The round opening at the back of a servo motor is used to plug in its wiring and has to be closed to IP54. Distances are from the housing's rear face, in mm.

- Opening: 67 bore, 6 deep.
- Fixing: M4 threads in the housing at (±22, ±36.5), 8.6 deep. Screw heads must not stand out.
- Four O-rings, 10 across, lie in the housing's face at (±36, ±21). The cap must press on them.
- Housing outline at this face: radius 43.6 above and below and 45.3 outward of the lobes, with lobes of radius 7.6 round the M4 threads; side faces at x 43.2 and −43.5, from y −28.7 to 28.7, with square corners.
- Inside: slack of the leads needs 10 of depth behind the face, over 50 diameter.
- Room behind: 40.
- It will stick after years of heat and must come off without damage.
- 10,000 a year.

One flat face has to press on four O-rings, while the opening itself needs a seal that does not depend on that face. So the cap has a flat flange and a spigot with its own ring.

It is die-cast in aluminium A380 and turned in one holding. The spigot is 66.9 mm across and 6.5 mm long. Its groove, 63.6 mm in diameter, squeezes a 2 mm cord to 1.7 mm, or 15%: enough to seal, yet easy to push in.

The flange is 3.5 mm thick, follows the housing's round edges 0.2 mm inside them, and is countersunk so that M4 × 10 screws lie flush. Behind it a dome with a 3 mm wall brings the height to 16.5 mm and leaves 13.5 mm inside for the leads.

Two notches in the joint face, 8 mm wide and 1.5 mm deep, lie opposite each other. A blade there lifts the cap evenly without marking the seal faces.

The part in FreeCAD (millimetres):

```python
"""Cap."""

import math
import FreeCAD as App
import Part
from FreeCAD import Vector

HOUSING_L = 57
CAP_L = 16.5
LOBE_X = 22
LOBE_Y = 36.5
CORNERS = ((1, 1), (-1, 1), (-1, -1), (1, -1))
LOBES = [(sx * LOBE_X, sy * LOBE_Y) for sx, sy in CORNERS]
CROWN_R, BAND_R, REAR_LOBE_R = 44.3, 46, 8.3
PAD_X, PAD_HALF = 44.2, 29.4
REAR_BLEND_R = 1.2
SKIN_DRAFT = 0.6
BOSS_DRAFT = 2.5
POCKET_DRAFT = 4
CORE_R = 0.8  # round edge of a core
STOCK = 0.5  # on faces that are machined
LEAD_IN = 0.5  # chamfer of seats and spigots
FLANGE_CORNER_D = 120
CLEARANCE = {3: 3.4, 4: 4.5, 5: 5.5}
CAP_M = 4
CAP_SINK_D = 9
DIE_SEAM_Z, DIE_SEAM_STEP = -35, 0.1  # a fine step runs round the housing
CAP_FLANGE_T, CAP_INSET, CAP_EDGE_R = 3.5, 0.2, 2
DOME_D, DOME_EDGE_R, DOME_DRAFT = 67, 2.5, 2
DOME_WALL, SPIGOT_D, SPIGOT_BORE, SPIGOT_L = 3, 66.9, 60.6, 6.5
CAP_GROOVE_D = 63.6
CAP_GROOVE_AT = 1.8
CAP_GROOVE_W = 3
CAP_NOTCH_R, CAP_NOTCH_ANGLE, CAP_NOTCH_W, CAP_NOTCH_DEPTH = 42, 45, 8, 1.5  # two, opposite each other, for a blade to lever the cap off
ORIGIN, AXIS_Z = Vector(0, 0, 0), Vector(0, 0, 1)


def rise(length, angle):
    return length * math.tan(math.radians(angle))


def section(*points):
    """Half of an axial section, as (radius, z), ready to be revolved."""
    corners = [Vector(x, 0, z) for x, z in points]
    return Part.Face(Part.makePolygon(corners + corners[:1]))


def line(p, q):
    return Part.LineSegment(p, q).toShape()


def arc(p, middle, q):
    return Part.Arc(p, middle, q).toShape()


def arc_middle(centre, p, q):
    """Middle of the shorter arc from p to q."""
    outward = (p + q) * 0.5 - centre
    return centre + outward * ((p - centre).Length / outward.Length)


def rims(shape, z):
    """Full circles round the axis at z."""
    return [e for e in shape.Edges
            if isinstance(e.Curve, Part.Circle) and e.CenterOfMass.distanceToPoint(Vector(0, 0, z)) < 0.01]


def rear_outline(inset, blend, z):
    """Crowns between the lobes, wider bands at the corners, and two plain flats."""
    crown, band, lobe, pad, half = [size - inset for size in (CROWN_R, BAND_R, REAR_LOBE_R, PAD_X, PAD_HALF)]
    lobe_at = Vector(LOBE_X, LOBE_Y, 0)

    def beside_lobe(radius, side):
        """Centre of the blend between the lobe and a circle round the axis."""
        reach, d = radius + blend, lobe_at.Length
        angle = math.atan2(LOBE_Y, LOBE_X) + side * math.acos(
            (reach ** 2 + d ** 2 - (lobe + blend) ** 2) / (2 * reach * d))
        return Vector(reach * math.cos(angle), reach * math.sin(angle), 0)

    at_pad = Vector(math.sqrt((band + blend) ** 2 - (half + blend) ** 2), half + blend, 0)
    at_band = beside_lobe(band, -1)
    at_crown = beside_lobe(crown, 1)

    # One quarter, from the pad to the crown: ends and middles of its arcs in turn
    ends = [
        Vector(at_pad.x, half, 0),
        at_pad * (band / (band + blend)),
        at_band * (band / (band + blend)),
        lobe_at + (at_band - lobe_at) * (lobe / (lobe + blend)),
        lobe_at + (at_crown - lobe_at) * (lobe / (lobe + blend)),
        at_crown * (crown / (crown + blend)),
    ]
    quarter = [ends[0]]
    for centre, p, q in zip((at_pad, ORIGIN, at_band, lobe_at, at_crown), ends, ends[1:]):
        quarter += [arc_middle(centre, p, q), q]
    upper = quarter + [Vector(0, crown, 0)] + [Vector(-p.x, p.y, 0) for p in reversed(quarter)]

    edges = []
    for s in (1, -1):
        points = [Vector(s * p.x, s * p.y, z) for p in upper]
        corner = Vector(s * pad, s * half, z)
        edges.append(line(Vector(s * pad, -s * half, z), corner))
        edges.append(line(corner, points[0]))
        for i in range(0, len(points) - 2, 2):
            edges.append(arc(points[i], points[i + 1], points[i + 2]))
        edges.append(line(points[-1], Vector(-s * pad, s * half, z)))
    return Part.Wire(edges)


def housing_inset(z):
    """How far draft and die seam have taken the housing's outline in, at z from its front face; its rear face lies at -HOUSING_L."""
    return rise(STOCK - z, SKIN_DRAFT) + DIE_SEAM_STEP * (z < DIE_SEAM_Z)


def notch_outline(inset, z):
    """Rounded at its inner end; the outer end lies clear of the cap."""
    x, y, r = CAP_NOTCH_R + inset, CAP_NOTCH_W / 2 - inset, 1.5 - inset
    end = CAP_NOTCH_R + 2 * CAP_NOTCH_W
    k = r * (1 - math.sqrt(0.5))
    a, b = Vector(end, y, z), Vector(x + r, y, z)
    c, d = Vector(x, y - r, z), Vector(x, r - y, z)
    e, f = Vector(x + r, -y, z), Vector(end, -y, z)
    return Part.Wire([
        line(a, b),
        arc(b, Vector(x + k, y - k, z), c),
        line(c, d),
        arc(d, Vector(x + k, k - y, z), e),
        line(e, f),
        line(f, a),
    ])


def cap_notches():
    draft = rise(STOCK + CAP_NOTCH_DEPTH, POCKET_DRAFT)
    notch = Part.makeLoft([notch_outline(0, STOCK), notch_outline(draft, -CAP_NOTCH_DEPTH)], True, True)
    return [notch.rotated(ORIGIN, AXIS_Z, CAP_NOTCH_ANGLE + turn) for turn in (0, 180)]


def cap_casting():
    inset = housing_inset(-HOUSING_L) + CAP_INSET
    dome_l, room_l = CAP_L - CAP_FLANGE_T, CAP_L - DOME_WALL + SPIGOT_L + STOCK

    draft = rise(CAP_FLANGE_T + STOCK, BOSS_DRAFT)
    casting = Part.makeLoft([rear_outline(inset, REAR_BLEND_R, STOCK),
                             rear_outline(inset + draft, REAR_BLEND_R + draft, -CAP_FLANGE_T)], True, True)
    casting = casting.makeFillet(CAP_EDGE_R, [e for e in casting.Edges
                                              if e.BoundBox.ZMax < -CAP_FLANGE_T + 0.01 and abs(e.CenterOfMass.y) > 1])

    dome = Part.makeCone(DOME_D / 2 - rise(dome_l, DOME_DRAFT), DOME_D / 2, dome_l, Vector(0, 0, -CAP_L))
    casting = casting.fuse(dome).removeSplitter()
    casting = casting.makeFillet(CORE_R, rims(casting, -CAP_FLANGE_T))
    casting = casting.makeFillet(DOME_EDGE_R, rims(casting, -CAP_L))

    spigot = Part.makeCone(SPIGOT_D / 2 + STOCK + 0.3, SPIGOT_D / 2 + STOCK, SPIGOT_L, Vector(0, 0, STOCK))
    casting = casting.fuse(spigot).removeSplitter()

    core = Part.makeCone(SPIGOT_BORE / 2 - rise(room_l, 2), SPIGOT_BORE / 2, room_l, Vector(0, 0, DOME_WALL - CAP_L))
    core = core.makeFillet(1.5, rims(core, DOME_WALL - CAP_L))
    casting = casting.cut(core)
    for notch in cap_notches():
        casting = casting.cut(notch)
    return casting


r, root, far = SPIGOT_D / 2, CAP_GROOVE_D / 2, FLANGE_CORNER_D
turned = section((r, 0), (far, 0), (far, 2 * SPIGOT_L), (0, 2 * SPIGOT_L), (0, SPIGOT_L), (r - LEAD_IN, SPIGOT_L), (r, SPIGOT_L - LEAD_IN),
                 (r, CAP_GROOVE_AT + CAP_GROOVE_W), (root, CAP_GROOVE_AT + CAP_GROOVE_W), (root, CAP_GROOVE_AT), (r, CAP_GROOVE_AT))
cap = cap_casting().cut(turned.revolve(ORIGIN, AXIS_Z, 360))

hole_r, sink_r = CLEARANCE[CAP_M] / 2, CAP_SINK_D / 2
for x, y in LOBES:
    at = Vector(x, y, -CAP_FLANGE_T)
    hole = Part.makeCylinder(hole_r, CAP_FLANGE_T + 1, at)
    sink = Part.makeCone(sink_r, hole_r, sink_r - hole_r, at)
    cap = cap.cut(hole.fuse(sink))

result = cap.removeSplitter()
Part.show(result)
```
